- Outer skin of an air-cooled router spindle. The machine's clamp grips it, and cooling air runs forward beneath it.
- The clamp is split, 70 mm high, and takes a round body of 80 mm, +0/-0.05.
- Stations count back from the front end. From 0 to 200 mm an aluminium housing lies inside, with twelve ribs 75.97 mm across their tips: eight are 5.5 mm wide, four 10 mm. Duct floors are 69 mm across; the ducts need about 500 mm².
- Four lobes, 79 mm across their tips, bear on the front end.
- At 230 mm an 80 mm cap bears on the rear end. A shroud rim, 77 mm across and 2 mm thick, must lie flush in that end.
- It passes 300 N of plunge, 300 N sideways from 66.5 mm in front, and 0.87 N m from housing to clamp.
- Wood dust, aluminium chips, up to 35 °C.
- 3,000 a year.

The clamp sets the outside and the ribs set the inside, so this is a thin tube with two accurate diameters. I take stainless 304 tube, bore and hone it, and grind the outside to 80 mm, +0/-0.05. It needs no coating, which the clamp would scratch.

The bore is 76 mm. That leaves a 2 mm wall, which spans about 14 mm at most between ribs, and ducts 3.5 mm deep. It also leaves 0.03 mm of play over the ribs for a retaining compound. A press fit would push this thin wall out at twelve places and spoil the ground outside. The bond has little to do: the ribs offer 84 mm x 200 mm = 16,800 mm², so 300 N of plunge gives 0.02 MPa.

The tube is 230 mm long and so walls in the air behind the housing too. Its last 2 mm are opened to 77.2 mm as a seat for the shroud's rim, with 1.4 mm of wall left. A 0.4 mm chamfer at the front of the bore leads it over the ribs.

The model, in FreeCAD:

```python
"""Sleeve."""

import FreeCAD as App
import Part
from FreeCAD import Vector

BODY_D, SLEEVE_BORE, SLEEVE_L = 80, 76, 230
SHROUD_T = 2
SHROUD_SEAT_D = 77.2


def half_section(outside, inside):
    points = [Vector(d / 2, 0, z) for d, z in outside + inside[::-1]]
    return Part.Face(Part.makePolygon(points + points[:1]))


SLEEVE = ([(BODY_D - 0.8, 0), (BODY_D, -0.4), (BODY_D, 0.4 - SLEEVE_L), (BODY_D - 0.8, -SLEEVE_L)],
          [(SLEEVE_BORE + 0.8, 0), (SLEEVE_BORE, -0.4), (SLEEVE_BORE, SHROUD_T - SLEEVE_L), (SHROUD_SEAT_D, SHROUD_T - SLEEVE_L), (SHROUD_SEAT_D, -SLEEVE_L)])

ring = half_section(*SLEEVE).revolve(Vector(0, 0, 0), Vector(0, 0, 1), 360)

result = ring
Part.show(result)
```
